This upright shaft drives a brush disc at 120 rpm and carries it. Heights are from the top face of the disc's hub, up positive.

- Hub: 16 mm bore, from -25.5 to 0. An M6 screw and a plate from below must draw it up tight.
- Shaft seal: 20 mm lip diameter, between 3 and 10.
- Two 6003 bearings, 17 mm bore: 16 to 26 and 57 to 67.
- Gear wheel: 17 mm bore, from 73.4 to 87.4, held from above.
- Another wheel passes overhead at 93.4.

The torque is 16.1 N m at the current limit. In the worst case the brush touches at one edge only, 100 N at 0.25 m, which bends the shaft with 25 N m. Everything below the seal is in wash water; above it there is grease.

Wash water reaches the lower end and the seal's track, so the shaft is stainless 316. It is turned from both ends, and the seats are ground between centres. For that, its upper end has a 60° centre 4 mm across, and the thread's mouth a 60° countersink 9 mm across; plain ends would leave the grinder nothing to hold the shaft true by.

The 20 mm land does two jobs: the seal runs on it, and its ends are the shoulders for hub and lower bearing. Bare 316 is too soft for the seal: it has about 200 HB, and a lip seal wants at least 45 HRC, about 420 HB, and 55 HRC in gritty water. So the land is turned to 19.9 mm, hard-chromed and finish-ground to 20 mm; the 0.05 mm of chrome left on it has at least 800 HV, about 64 HRC. Chrome lowers the fatigue strength, so the shoulders and their inner corners are masked; the land itself sees only 32 MPa. The journal is 17.01 mm for a light press, and the wheel's seat 16.98 mm so that the wheel slides on. The lower end stops 0.5 mm inside the hub, so the end screw pulls on the hub and not on the shaft. Its M6 thread is 18 mm deep, of which the countersink leaves 15.4 mm.

Both keyways are 5 mm wide and 3 mm deep, 16 mm long for the hub and 12 mm for the wheel. The weakest section is where the hub's keyway passes the tapped hole: 25 N m over about 300 mm³ is about 83 MPa. The shaft turns under this load, so the stress reverses at every turn, and the keyway's notch about doubles it: 166 MPa, against a fatigue limit of roughly 200 MPa for 316. It holds, but not by much. The inner corners at both ends of the land carry the same 25 N m, and would soon crack if they were sharp; they have a radius of 0.2 mm, which still clears the bearing's ring and the hub's chamfered bore. So rounded, the corner at the hub about doubles its 62 MPa to 124 MPa, less than at the keyway. A circlip groove of 16.2 mm holds the wheel. At 115.9 mm long, the shaft ends 2.5 mm under the wheel overhead.

CAD program (FreeCAD, mm):

```python
"""Spindle, upright: z = 0 is its lower end, 25 mm below the top face of the hub.

RING_TOP and the constants in _Z are heights over the glass that the disc brushes; the lower end stands at SPINDLE_Z.
Only SPINDLE_LAND, SPINDLE_JOURNAL_END and SPINDLE_GROOVE_Z count from the lower end.
"""

import math
import FreeCAD as App
import Part
from FreeCAD import Vector

BRISTLE_L = 68
RING_T = 12
SPOKE_T = 4
HUB_H = 22
HUB_SPIGOT_H = 3.5
HUB_BORE = 16
RING_TOP = BRISTLE_L + RING_T
HUB_Z = RING_TOP + SPOKE_T
BODY_Z = 160  # underside of the machine's floor plate, over the glass
SHEET_T = 2
GASKET_GAP = 0.4
MAIN_BEARING = (17, 22.8, 35, 10)  # 6003-2RS: bore, over the inner ring, outside, width
SEAT_OVER, SLIP = 0.01, 0.02  # a journal is this much over its bearing's bore; a keyed seat or a pilot this much under its hole
STACK_PLAY = 0.15
SEAL_D = 20
BEARING_SPAN = 41
NECK_FLANGE_T = 6
CASE_FLOOR = 10
OUTPUT_W = 14
HUB_KEY = (5, 16)
OUTPUT_KEY = (5, 12)
KEY_IN_SHAFT = {4: 2.5, 5: 3}
SPINDLE_CLIP = (16.2, 1.1)
SPINDLE_Z = HUB_Z - HUB_SPIGOT_H + 0.5
NECK_Z = HUB_Z + HUB_H + 2
LOWER_BEARING_Z = NECK_Z + 14
UPPER_BEARING_Z = LOWER_BEARING_Z + BEARING_SPAN
CASE_Z = BODY_Z + SHEET_T + GASKET_GAP
FLOOR_Z = CASE_Z + CASE_FLOOR
OUTPUT_Z = FLOOR_Z + NECK_FLANGE_T + 1
HUB_KEY_Z = HUB_Z + 10
OUTPUT_KEY_Z = OUTPUT_Z + OUTPUT_W / 2


def chamfered(corners):
    """The points of an outline whose corners are (r, z), or (r, z, chamfer)."""
    points = []
    for k, (r, z, *edge) in enumerate(corners):
        if not edge:
            points.append((r, z))
            continue
        for other in (corners[k - 1], corners[(k + 1) % len(corners)]):
            share = edge[0] / math.dist((r, z), other[:2])
            points.append((r + (other[0] - r) * share, z + (other[1] - z) * share))
    return points


def half_section(corners):
    """The half section of a round piece, ready to revolve."""
    points = [Vector(r, 0, z) for r, z in chamfered(corners)]
    return Part.Face(Part.makePolygon(points + points[:1]))


def shaft_keyway(diameter, key, z):
    """The floor of a closed keyway, on +x."""
    x = diameter / 2 - KEY_IN_SHAFT[key[0]]
    r = key[0] / 2
    low, high = z - key[1] / 2, z + key[1] / 2
    a, b = Vector(x, -r, low + r), Vector(x, r, low + r)
    c, d = Vector(x, r, high - r), Vector(x, -r, high - r)
    edges = [
        Part.Arc(a, Vector(x, 0, low), b).toShape(),
        Part.LineSegment(b, c).toShape(),
        Part.Arc(c, Vector(x, 0, high), d).toShape(),
        Part.LineSegment(d, a).toShape(),
    ]
    return Part.Face(Part.Wire(edges))


SPINDLE_TAP_DEPTH, SPINDLE_DRILL_DEPTH = 18, 21
MOUTH_D, CENTRE_D, CENTRE_PILOT_D, CENTRE_DEPTH = 9, 4, 2, 4.5  # for grinding between centres: the thread's countersink, and the centre in the upper end
CONE = math.sqrt(3)  # depth of a 60 degree cone for each mm of radius
LAND_CORNER_R = 0.2  # inner corners at both ends of the land; the bearing's ring clears it
SPINDLE_L = OUTPUT_Z + OUTPUT_W + 3.5 - SPINDLE_Z
SPINDLE_LAND = (HUB_Z + HUB_H - SPINDLE_Z, LOWER_BEARING_Z - SPINDLE_Z)  # the seal runs here, on 0.05 of hard chrome ground to SEAL_D; shoulders and inner corners masked
SPINDLE_JOURNAL_END = UPPER_BEARING_Z + MAIN_BEARING[3] - SPINDLE_Z
SPINDLE_GROOVE_Z = OUTPUT_Z + OUTPUT_W + STACK_PLAY - SPINDLE_Z
SPINDLE_JOURNAL_R, SPINDLE_SEAT_R, SPINDLE_HUB_R = (MAIN_BEARING[0] + SEAT_OVER) / 2, (MAIN_BEARING[0] - SLIP) / 2, (HUB_BORE - SLIP) / 2

groove, slot = SPINDLE_CLIP
spindle = half_section([
    (0, SPINDLE_DRILL_DEPTH), (2.5, SPINDLE_DRILL_DEPTH), (2.5, SPINDLE_TAP_DEPTH), (3, SPINDLE_TAP_DEPTH), (3, (MOUTH_D / 2 - 3) * CONE), (MOUTH_D / 2, 0),
    (SPINDLE_HUB_R, 0, 0.5), (SPINDLE_HUB_R, SPINDLE_LAND[0]), (SEAL_D / 2 - 0.6, SPINDLE_LAND[0]), (SEAL_D / 2, SPINDLE_LAND[0] + 1.6), (SEAL_D / 2, SPINDLE_LAND[1]),
    (SPINDLE_JOURNAL_R, SPINDLE_LAND[1]), (SPINDLE_JOURNAL_R, SPINDLE_JOURNAL_END), (SPINDLE_SEAT_R, SPINDLE_JOURNAL_END + 1),
    (SPINDLE_SEAT_R, SPINDLE_GROOVE_Z), (groove / 2, SPINDLE_GROOVE_Z), (groove / 2, SPINDLE_GROOVE_Z + slot), (SPINDLE_SEAT_R, SPINDLE_GROOVE_Z + slot),
    (SPINDLE_SEAT_R, SPINDLE_L, 0.5), (CENTRE_D / 2, SPINDLE_L), (CENTRE_PILOT_D / 2, SPINDLE_L - (CENTRE_D - CENTRE_PILOT_D) / 2 * CONE),
    (CENTRE_PILOT_D / 2, SPINDLE_L - CENTRE_DEPTH), (0, SPINDLE_L - CENTRE_DEPTH)]).revolve(Vector(0, 0, 0), Vector(0, 0, 1), 360)
land_corners = [e for e in spindle.Edges if isinstance(e.Curve, Part.Circle) and e.Curve.Radius < SEAL_D / 2 - 1 and min(abs(e.Curve.Center.z - z) for z in SPINDLE_LAND) < 0.01]
spindle = spindle.makeFillet(LAND_CORNER_R, land_corners)
spindle = spindle.cut(shaft_keyway(HUB_BORE, HUB_KEY, HUB_KEY_Z - SPINDLE_Z).extrude(Vector(HUB_KEY[0], 0, 0)))
spindle = spindle.cut(shaft_keyway(MAIN_BEARING[0], OUTPUT_KEY, OUTPUT_KEY_Z - SPINDLE_Z).extrude(Vector(OUTPUT_KEY[0], 0, 0)))

result = spindle
Part.show(result)
```
